Greasy parts lie on a perforated steel grid in a wash basin, and we need the supports that hold it up. There are six to a machine, so 18,000 a year. They run front to back, 104 mm apart and symmetrical about the basin's centre, and are lifted out together with the grid.

The grid is 599 x 443 mm and 1.5 mm thick, with 5 mm holes at 10.5 mm pitch. Its underside lies 98.5 mm above the floor.

The middle of the floor is a cone 330 mm across that falls to the drain. Liquid and chips must be able to reach it. Around it the floor is level, up to 206 mm in front of and behind the centre. The floor is painted, and the paint has to survive.

Take 300 N on the middle of a single support. All of this is regularly soaked in water-based cleaner.

Each foot is a small bridge, cut by laser from 1.5 mm DC01 and folded. Its two legs are 330 mm apart inside, the cone's full width, so one shape stands on level floor in all six places. The legs end 195 mm from the centre, 11 mm before the floor curves up. Between them the foot is open to 70.5 mm above the floor, and liquid and chips pass underneath.

The beam is a 28 mm web with a 22 mm flange folded along its top. With 300 N in the middle it sees 300 x 330 / 4 / 299 = 83 MPa, below the 140 MPa at which the softest DC01 yields. The flange also offers 19 mm of flat for spot welds to the strips between the grid's holes.

At the bottom, each leg is folded into a toe of 30 x 22 mm. Without it a 1.5 mm sheet edge would stand on the paint. Foot and grid are zinc plated together after welding.

The part in build123d (millimetres):

```python
"""Grid foot, lying on its web: x runs front to back from the basin's centre, y is the height above the floor, z runs across the basin."""

from build123d import *

BASIN_T = 1.5
FLOOR_Z = 830
GRID_T = 1.5
GRID_Z = 930
FOOT_L = 390
FOOT_TOE = 30
FOOT_WEB = 28
FOOT_FLANGE = 22
FOOT_H = GRID_Z - FLOOR_Z - BASIN_T


def strip(middle, t, x0, x1):
    """Sheet bent along x through the (y, z) points of its middle line; inside radius t."""
    with BuildPart() as part:
        with BuildSketch(Plane.YZ.offset(x0)):
            with BuildLine():
                FilletPolyline(*middle, radius=1.5 * t)
            trace(line_width=t)
        extrude(amount=x1 - x0)
    return part.part


def foot_outline():
    with BuildSketch() as foot:
        with Locations((0, FOOT_H / 2)):
            Rectangle(FOOT_L, FOOT_H - 4 * GRID_T)
        RectangleRounded(FOOT_L - 2 * FOOT_TOE, 2 * (FOOT_H - FOOT_WEB), 20, mode=Mode.SUBTRACT)
    return foot.sketch


def flanged(outline, t, edge, flange, x0, x1):
    """A flat outline with one flange folded up, its outer face at y = edge."""
    with BuildPart() as part:
        extrude(outline, amount=t, dir=(0, 0, 1))
        add(strip([(edge - 3 * t, t / 2), (edge - t / 2, t / 2), (edge - t / 2, flange)], t, x0, x1))
    return part.part


with BuildPart() as foot:
    add(flanged(foot_outline(), GRID_T, FOOT_H, FOOT_FLANGE, -FOOT_L / 2, FOOT_L / 2))
    for x in (-FOOT_L / 2, FOOT_L / 2 - FOOT_TOE):
        add(strip([(3 * GRID_T, GRID_T / 2), (GRID_T / 2, GRID_T / 2), (GRID_T / 2, FOOT_FLANGE)], GRID_T, x, x + FOOT_TOE))

result = foot.part
```
